Satellites in a dispenser touch each other and its end faces only through small feet at the rail ends. This one sits on the corner of a 1.5 mm end plate. The datum is the plate's outer face, on the axis of a 2.9 mm hole that can be reached only from inside. The plate's two free edges lie 2.9 mm from that axis and the rail's outer faces 4.25 mm. The rail, 1.2 mm thick, ends 1.5 mm below the datum. The foot's end must lie 6.75 mm above it, be at least 6.5 mm square and hard anodised, and have outer edges of at least 1 mm radius. Launch presses on it with about 113 N. Each craft has five, so fifteen are made a year.

I mill it from 6061-T6, which takes the hard anodising that the contact face needs. The body is 8.5 mm square, level with the rail's outer faces, with 1.2 mm corner radii. A 0.5 mm chamfer leaves an end 7.5 mm square.

If it sat on the plate alone, the sheet would carry the push. So a skirt 1.5 mm deep reaches down past the plate's two free edges and stands on the rail. It is 1.15 mm thick and stays 0.2 mm clear of the plate. Its L has about 18 mm² of area, so 113 N gives 6 MPa even if the plate takes nothing.

A screw from inside holds it, in an M2.5 thread 4.3 mm deep. The thread is blind, which keeps the contact face whole. The skirt side, outline and thread are cut first; then the foot is turned over and faced to length.

The model, in OpenSCAD:

```openscad
// Foot. Sits on a corner of an end plate; its skirt, toward +x and +y, covers the plate's edge and stands on the rail.

$fn = 96;

SIDE = 100;
LENGTH = 113.5;
RAIL = 8.5;
HALF = SIDE / 2;
FOOT_AT = HALF - RAIL / 2;
FOOT_HIGH = (LENGTH - SIDE) / 2;
WALL = 1.2;
PLATE = 1.5;
PLATE_PLAY = 0.15;
FLANGE_AT = HALF - WALL - PLATE_PLAY;
FOOT_R = 1.2;
FOOT_CHAMFER = 0.5;
FOOT_PLAY = 0.2;
FOOT_THREAD_DEEP = 4.3;
FOOT_SKIRT = FLANGE_AT + FOOT_PLAY - FOOT_AT;
FOOT_SEAT_R = 1.8;
eps = 0.01;

module rounded_square(size, r) {
    offset(r) square(size - 2 * r, center = true);
}

module body() {
    translate([0, 0, -PLATE]) hull() {
        linear_extrude(PLATE + FOOT_HIGH - FOOT_CHAMFER)
            rounded_square(RAIL, FOOT_R);
        linear_extrude(PLATE + FOOT_HIGH)
            rounded_square(RAIL - 2 * FOOT_CHAMFER, FOOT_R - FOOT_CHAMFER);
    }
}

module foot() {
    difference() {
        body();
        translate([FOOT_SKIRT - RAIL, FOOT_SKIRT - RAIL, -PLATE - eps])
            linear_extrude(PLATE + eps)
                rounded_square(2 * RAIL, FOOT_SEAT_R);
        translate([0, 0, -eps])
            cylinder(d = 2.5, h = FOOT_THREAD_DEEP + eps);  // M2.5
    }
}

foot();
```
